A vial carousel turns directly on the shaft of a NEMA 23 motor, and this part holds that motor upright over the sampler's floor. The motor is 56.4 mm square and 56 mm long, with a 38.1 mm pilot and four M4 screws on a 47.14 mm square, put in from below. Its mounting face must be 64.5 mm above the floor, so that the shaft fills the hub, whose 23 mm neck begins at 68.5 mm. The floor has M3 clearance holes 64 mm to either side of the shaft, reached from underneath. In that same direction, a needle presses down on vials with 15 N, up to 118 mm from the shaft. It is an indoor part, hidden from view; 800 a year.

A bridge bent from one strip does this: 1.5 mm galvanised DX51D, laser-cut, with four bends and no further coating, as nobody sees it. It is 70 mm deep and 66 mm high, and the motor hangs under its top with 8.5 mm to the floor. The legs are 98.5 mm apart inside, which leaves 21 mm on each side of the motor for hands and leads.

The legs stand in line with the needle's push. At 118 mm from the shaft it puts 15 x 168 / 100 = 25 N on the nearer leg. At the motor's screws, 26 mm from that leg, the top bends with about 670 N mm, some 30 MPa across the holes.

The top has a 38.6 mm hole for the pilot and four M4 clinch nuts. Each foot has an M3 clinch nut, so every screw goes in from below without a spanner above.

CAD program (FreeCAD, mm):

```python
"""Motor stand."""

import FreeCAD as App
import Part
from FreeCAD import Vector

SHEET = 1.5
BEND = 1.5
FLANGE = 22
NEMA23 = 47.14
NEMA23_PILOT = 38.1
STAND = (100, 70, 66)
STAND_SCREWS = [(s * (STAND[0] / 2 + 14), 0) for s in (-1, 1)]

x = STAND[0] / 2
inside, outside = x - SHEET / 2, x + SHEET / 2

# Right half of the folded sheet's section, with sharp corners
right = [
    (outside, STAND[2]),
    (outside, SHEET),
    (x + FLANGE, SHEET),
    (x + FLANGE, 0),
    (inside, 0),
    (inside, STAND[2] - SHEET),
]
left = [(-px, pz) for px, pz in reversed(right)]

points = [Vector(px, -STAND[1] / 2, pz) for px, pz in right + left]
section = Part.Face(Part.makePolygon(points + points[:1]))
part = section.extrude(Vector(0, STAND[1], 0))


def bend_edges(shape):
    """Edges along Y at the bends, without those at the flange ends."""
    return [
        e
        for e in shape.Edges
        if e.BoundBox.YLength > STAND[1] / 2 and abs(e.CenterOfMass.x) < x + SHEET
    ]


# Bends: inner radius, then outer radius
inner = [
    e for e in bend_edges(part) if SHEET / 2 < e.CenterOfMass.z < STAND[2] - SHEET / 2
]
part = part.makeFillet(BEND, inner)
outer = [
    e
    for e in bend_edges(part)
    if e.CenterOfMass.z < 0.001 or e.CenterOfMass.z > STAND[2] - 0.001
]
# The bottom and top faces also end at the outer bends
part = part.makeFillet(BEND + SHEET, outer)

# Motor pilot and screws
top = STAND[2] - 8
holes = [Part.makeCylinder((NEMA23_PILOT + 0.5) / 2, 8, Vector(0, 0, top))]
for sx in (-1, 1):
    for sy in (-1, 1):
        pos = Vector(sx * NEMA23 / 2, sy * NEMA23 / 2, top)
        holes.append(Part.makeCylinder(5.4 / 2, 8, pos))

# Flange screws
for px, py in STAND_SCREWS:
    holes.append(Part.makeCylinder(4.2 / 2, 8, Vector(px, py, SHEET - 8)))

result = part.cut(holes)
Part.show(result)
```
